Preload in a crankshaft's two taper bearings is set by filling the gap between each bearing's outer ring and the circlip that holds it in a 62 mm bore. The gap is nominally 1 mm but varies from 0.62 to 1.21 mm between units, and the two fillings of one shaft together must exceed their gaps by 0.04 mm, for about 3 kN. The outer ring's end face runs from 50.5 to 61 mm in diameter, a cage turns inside a diameter of about 48 mm, thrust reaches some 20 kN in an emergency stop, and 12,000 are used a year.

Thickness is the only critical size, so the part is a plain flat ring, blanked from hard spring steel strip and ground on both faces. The middle grade is 1.02 mm: the nominal gap plus half of the 0.04 mm. Grades from 0.64 to 1.40 mm in steps of 0.02 mm cover the spread, and the fitter picks after measuring.

The outside diameter is 61.7 mm, which drops into the bore with 0.3 mm of play. The 52 mm bore stays about 2 mm clear of the turning cage and still supports nearly the whole end face of the bearing ring.

The circlip touches only about 480 mm² of it, so 20 kN presses it with some 42 MPa. It will not yield and lose the preload.

The model, in CadQuery:

```python
"""Cup shim."""

import cadquery as cq

CUP_D = 62
SHIM_BORE, SHIM_GAP = 52, 1
CRANK_PRELOAD = 0.04  # by which a crank's two shims are thicker than their measured gaps: about 3 kN
SHIM_T = SHIM_GAP + CRANK_PRELOAD / 2  # the middle grade
SEAT_PLAY = 0.3  # of the shim in the 62 mm bore, on the diameter
bore = SHIM_BORE
outer = CUP_D - SEAT_PLAY
thickness = SHIM_T

result = cq.Workplane("XY").circle(outer / 2).circle(bore / 2).extrude(thickness)
```
